This part holds a mains transformer's windings on its core and carries the terminals. Datum: the middle of the winding space, on the axis of the core's centre leg, z along the leg.

- Centre leg 40 (x) x 53 mm (y); core windows 60 mm high; outer legs start at x ±40. A yoke, 53 mm deep, covers z 30.25 to 50.25.
- The windings need 55 mm of height and reach 15 mm out from the tube. Leads leave at the top, front and rear, for up to six poles a side at 7.5 mm pitch.
- Terminal carriers snap in from above on both sides. Each pole has a leg 5.9 mm wide, its outer face at y = 31.2. The carrier rests at z = 48.5, and barbs catch outwards at z = 38.
- A wire pull of 60 N acts upwards at y = 49.
- Insulates 230 V from the core; windings up to 130 °C; flame retardant.
- 20,000 a year.

Heat, stiffness and flame resistance point to glass-filled polyamide, PA6-GF30 V0. It is injection moulded: two halves form the winding space, and two cores meet in the bore.

The bore is 40.45 x 53.45 mm in the middle and opens by 0.5° both ways. The tube wall keeps at least about 1.3 mm between winding and core. Over its flanges the part is 59.5 mm long, 0.5 mm less than the window, and its 2.25 mm flanges leave the 55 mm asked. They are 78 mm wide, 1 mm clear of each outer leg, and 102 mm deep.

The upper flange has six 4 mm lead slots on each side, between round-ended fingers that spare the wire. Above it stands a row of ten pockets per side, 6.1 x 3 mm. All but the end ones are open below, so that the barbs catch under the front wall. Ribs of 1.3 mm take the wire's pull down to the flange. The row's back wall stands between the terminals and the yoke.

CAD program (CadQuery, mm):

```python
"""Bobbin."""

import cadquery as cq
from math import radians, tan

DRAFT = 0.5
SLOPE = 0.009  # the same draft, as a slope
CORE_W = 120
STACK = 53
LIMB = CORE_W / 6
BORE_PLAY, BORE_R = 0.45, 0.5
BOBBIN_H, FLANGE_T = 59.5, 2.25
FLANGE_W, FLANGE_D, FLANGE_R, FLANGE_EDGE = 78, 102, 9, 0.55
TUBE_W, TUBE_D, TUBE_R = 44, 56.6, 1.5
PITCH, POCKETS, LEAD_SLOTS = 7.5, 10, 6
LEAD_SLOT_W, FINGER_R, WING_R = 4, 1.5, 3
RAIL_W, RAIL_Y, RAIL_LOW, RAIL_TOP, RAIL_LIP, RAIL_R = 77, 32.5, 38, 48.5, 0.7, 0.6
POCKET_W, POCKET_D = 6.1, 3
RIB_T, RIB_KNEE, RIB_END, RIB_R = 1.3, 32.3, 46, 3
END_RIB_X, LEDGE_Z = 34.3, 35
WALL = 1.2
INSET = 0.1


def row(count):
    """The middles of so many poles, pockets or slots."""
    return [(k - (count - 1) / 2) * PITCH for k in range(count)]


def both_sides(half):
    """A closed outline from its right half."""
    return [*half, *[(-x, y) for x, y in reversed(half)]]


def wedge(width, start, end, slope=SLOPE):
    """The outline of a drafted strip along y, which narrows from its start."""
    return both_sides([(width / 2, start), (width / 2 - slope * (end - start), end)])


def plate(outline, low, high):
    """An outline in plan, extruded between two heights."""
    return cq.Workplane("XY", origin=(0, 0, low)).polyline(outline).close().extrude(high - low)


def core_room():
    """What the bobbin leaves free for the tongue and the I stack."""
    bore = cq.Sketch().rect(2 * LIMB + BORE_PLAY, STACK + BORE_PLAY).vertices().fillet(BORE_R)
    return (
        cq.Workplane("XY")
        .placeSketch(bore)
        .extrude(RAIL_TOP + 2 * RAIL_LIP, taper=-DRAFT)
        .mirror("XY", union=True)
    )


def pocket_rail():
    """The row of pockets for a carrier, with its back wall and ribs."""
    back, base = TUBE_D / 2, BOBBIN_H / 2 - FLANGE_T / 2
    face = (STACK + BORE_PLAY) / 2 + base * tan(radians(DRAFT))
    top = RAIL_TOP + RAIL_LIP
    flange = BOBBIN_H / 2 - SLOPE * RIB_END
    side = cq.Workplane("YZ", origin=(-RAIL_W / 2, 0, 0))

    slope = (
        side.polyline([(RIB_END, flange), (RIB_END, RAIL_LOW), (RAIL_Y, RAIL_LOW), (RAIL_Y, RIB_KNEE)])
        .close()
        .extrude(RAIL_W)
        .edges("|X")
        .edges(cq.selectors.NearestToPointSelector((0, RAIL_Y, RIB_KNEE)))
        .fillet(RIB_R)
    )
    rib = plate(wedge(RIB_T, back, RIB_END), base, RAIL_LOW).cut(slope)

    rail = (
        side.polyline([(face, base), (back, base), (back, top), (face + (top - base) * tan(radians(DRAFT)), top)])
        .close()
        .extrude(RAIL_W)
    )
    for x in (*row(POCKETS - 1), -END_RIB_X, END_RIB_X):
        rail = rail.union(rib.translate((x, 0, 0)))

    # ledges under the end pockets
    end = RAIL_W / 2 - INSET
    ledges = (
        cq.Workplane("XZ", origin=(0, back, 0))
        .polyline([
            (END_RIB_X, LEDGE_Z),
            (end, LEDGE_Z),
            (end, RAIL_LOW),
            (end - WALL, RAIL_LOW),
            (end - WALL, LEDGE_Z + WALL),
            (END_RIB_X, LEDGE_Z + WALL),
        ])
        .close()
        .extrude(-POCKET_D - WALL / 2)
        .mirror("YZ", union=True)
    )
    bar = plate(wedge(RAIL_W, back, RAIL_Y), RAIL_LOW, RAIL_TOP).edges("|Z").edges(">Y").fillet(RAIL_R)
    rail = rail.union(ledges).union(bar)

    depth = top - RAIL_LOW
    flare = 2 * depth * tan(radians(DRAFT))
    pocket = (
        cq.Workplane("XY", origin=(0, back + POCKET_D / 2, RAIL_LOW))
        .rect(POCKET_W, POCKET_D)
        .workplane(offset=depth)
        .rect(POCKET_W + flare, POCKET_D + flare)
        .loft(ruled=True)
    )
    for x in row(POCKETS):
        rail = rail.cut(pocket.translate((x, 0, 0)))
    return rail


level = (BOBBIN_H - FLANGE_T) / 2

flange_plan = (
    plate(wedge(FLANGE_W, 0, FLANGE_D / 2), -FLANGE_T, FLANGE_T)
    .edges("|Z")
    .edges(">Y")
    .fillet(FLANGE_R)
)
flange = (
    cq.Workplane("YZ", origin=(-FLANGE_W / 2, 0, 0))
    .polyline([(y, z) for z, y in wedge(FLANGE_T, 0, FLANGE_D / 2)])
    .close()
    .extrude(FLANGE_W)
    .intersect(flange_plan)
)
lower_flange = (
    flange.edges()
    .filter(lambda e: e.Center().y > 1 and e.Length() > FLANGE_T)
    .fillet(FLANGE_EDGE)
    .translate((0, 0, -level))
)

# lead slots between round-ended fingers
fingers = cq.Workplane("XY").box(2 * FLANGE_W, FLANGE_D, 2 * FLANGE_T)
lead_slot = plate(wedge(LEAD_SLOT_W, TUBE_D / 2, FLANGE_D / 2, -SLOPE), -2 * FLANGE_T, 2 * FLANGE_T)
for x in row(LEAD_SLOTS):
    fingers = fingers.cut(lead_slot.translate((x, 0, 0)))
tips = sorted(fingers.edges("|Z").edges(">Y").vals(), key=lambda e: e.Center().x)
fingers = fingers.newObject(tips[2:-2]).fillet(FINGER_R)
tips = sorted(fingers.edges("|Z").edges(">Y").vals(), key=lambda e: e.Center().x)
fingers = fingers.newObject([tips[1], tips[-2]]).fillet(WING_R)
upper_flange = flange.intersect(fingers).translate((0, 0, level))

tube = plate(wedge(TUBE_W, 0, TUBE_D / 2), -level, level).edges("|Z").edges(">Y").fillet(TUBE_R)

result = (
    tube.union(lower_flange)
    .union(upper_flange)
    .union(pocket_rail())
    .cut(core_room())
    .mirror("XZ", union=True)
)
```
